Between the two planetary stages of a conveyor roller's gearbox, this part collects the torque of four first-stage planets and drives four second-stage ones. With its face toward the first planets as zero, it holds four 3 mm m6 pins, 18 mm long, on a 22.4 mm circle; a 0.5 mm thrust washer with a 15 mm bore lies between it and a plate at 9 mm with a 16 mm eye, the second planets (14 teeth, module 0.7, 20 degrees, centred 11.2 mm from the axis) run from 11.8 to 22.8 mm, the next carrier starts at 23 mm, and a 4.94 mm pilot reaches back from there to 10 mm to centre this part. It turns at 1,400 rpm inside ring-gear teeth 31.3 mm across, passes 0.79 N m, must find the hardened steel second planets unseen at assembly, and is needed 50,000 times a year.

The part takes torque in through pins and gives it out through a gear. I make disc and gear as one sintered piece, so there is no joint between them to slip.

The planets' centre distance sets the gear: 2 x 11.2 / 0.7 - 14 = 18 teeth. It ends at 22.5 mm, just short of the next carrier, and meshes over 10.7 mm. Its tips are 14 mm across and pass the washer. The gear alone is induction-hardened, as it runs against hardened steel.

Each pin carries 790 / (4 x 11.2) = 18 N. The disc is 8 mm thick, which holds the pins over almost half their length, and their holes are reamed to 2.99 mm for a light grip. At 30 mm across, it clears the ring gear by 0.6 mm.

The 5 mm bore is honed to run on the pilot, which enters 1.8 mm before the teeth meet and so lines them up.

The part in CadQuery (millimetres):

```python
"""First carrier."""

import math
import cadquery as cq

LEAD = 0.5
PIN_D = 3
PIN_SEAT = PIN_D - 0.01  # a light grip on m6, as sintered steel stretches little
MODULE = 0.7
SUN = 18
PLANET = 14
PLANETS = 4
PRESSURE_ANGLE, THINNING = 20, 0.05  # each tooth gives half of the backlash
ORBIT = MODULE * (SUN + PLANET) / 2
SUN2_L = 14.5
CARRIER_D = 30
CARRIER1_L = 8
FLUTE_W, FLUTE_DEPTH = 5, 0.8
PILOT_D = 5


def teeth(count, addendum=1, dedendum=1.25, thinning=THINNING):
    """An involute spur outline, with a tooth on +x."""
    pitch = MODULE * count / 2
    base = pitch * math.cos(math.radians(PRESSURE_ANGLE))
    root, tip = pitch - dedendum * MODULE, pitch + addendum * MODULE
    foot = max(base, root)
    middle = (foot + tip) / 2

    def polar(r, angle):
        return r * math.cos(angle), r * math.sin(angle)

    def involute(r):
        angle = math.acos(base / max(r, base))
        return math.tan(angle) - angle

    def flank(r, tooth, side):
        half = (math.pi * MODULE / 2 - thinning) / (2 * pitch) + involute(pitch) - involute(r)
        return polar(r, 2 * math.pi * tooth / count + side * half)

    outline = cq.Workplane("XY").moveTo(*flank(root, 0, -1))
    for n in range(count):
        if root < foot:
            outline = outline.lineTo(*flank(foot, n, -1))
        outline = (
            outline
            .threePointArc(flank(middle, n, -1), flank(tip, n, -1))
            .threePointArc(polar(tip, 2 * math.pi * n / count), flank(tip, n, 1))
            .threePointArc(flank(middle, n, 1), flank(foot, n, 1))
        )
        if root < foot:
            outline = outline.lineTo(*flank(root, n, 1))
        outline = outline.threePointArc(
            polar(root, 2 * math.pi * (n + 0.5) / count), flank(root, n + 1, -1)
        )
    return outline.close()


flutes = (
    cq.Workplane("XY")
    .polarArray(CARRIER_D / 2 - FLUTE_DEPTH + FLUTE_W / 2, 180 / PLANETS, 360, PLANETS)
    .rect(FLUTE_W, FLUTE_W)
    .extrude(CARRIER1_L)
    .edges("|Z")
    .fillet(LEAD)
)

carrier = (
    cq.Workplane("XY")
    .circle(CARRIER_D / 2)
    .polarArray(ORBIT, 0, 360, PLANETS)
    .circle(PIN_SEAT / 2)
    .extrude(CARRIER1_L)
    .cut(flutes)
    .union(teeth(SUN).extrude(CARRIER1_L + SUN2_L))
    .faces(">Z")
    .workplane(origin=(0, 0, 0))
    .hole(PILOT_D)
)

result = carrier
```
